A walking toy needs 200,000 axles a year to carry its final gear and two crank wheels, whose cranks must stay exactly opposite. Measured each way from the toy's middle, plain plastic bearings of 2.35 mm bore lie from 5.8 to 7.6 mm, and the wheels reach from 7.75 mm to closed outer faces at 13.5 mm; on one side only, a loose gear of 2.35 mm bore runs between 0 and 3.7 mm and the final gear sits from 3.8 to 5.7 mm. The sockets of the final gear and wheels will be shaped to suit the axle, which turns at 37 rpm with up to 7.2 N·mm, takes a child's 5 N pull at 15.4 mm from the middle, and must leave no end exposed outdoors.

Three pieces must be keyed, yet the same bar has to turn in round bores. A hexagon does both: its flats drive and its corners run. It also lets the wheels be set half a turn apart without marks. At 2 mm across flats it measures 2.3 mm over the broken corners, which leaves 0.05 mm of play in the bores.

The pull decides the material. At the bearing's mouth it bends the axle by 5 × 7.8 = 39 N·mm, or about 47 MPa. That is around the strength of a common moulding plastic, but small for steel. Torsion adds only about 5 MPa.

Drawn hexagon wire arrives to size, so it is only sawn to 25.4 mm. Each end then lies 0.8 mm inside the wheel's closed face. Tumbling breaks the ends and corners, which eases pressing and running, and nickel keeps off rust.

CAD program (CadQuery, mm):

```python
"""Axle. Drawn hexagon wire, with its corners and ends broken."""

import math
import cadquery as cq

AXLE_FLATS, AXLE_LENGTH, END_CHAMFER = 2, 25.4, 0.15
SHAFT_D = 2.3


def hexagon(flats, turn=0):
    radius = flats / math.sqrt(3)
    return [
        (radius * math.cos(math.radians(a + turn)), radius * math.sin(math.radians(a + turn)))
        for a in range(0, 360, 60)
    ]


end = AXLE_LENGTH / 2
wire = (
    cq.Workplane("XY", origin=(0, 0, -end - 1))
    .polyline(hexagon(AXLE_FLATS))
    .close()
    .extrude(AXLE_LENGTH + 2)
)
axle = (
    cq.Workplane("XY")
    .cylinder(AXLE_LENGTH, SHAFT_D / 2)
    .edges("%CIRCLE")
    .chamfer(END_CHAMFER)
    .intersect(wire)
)

result = axle
```
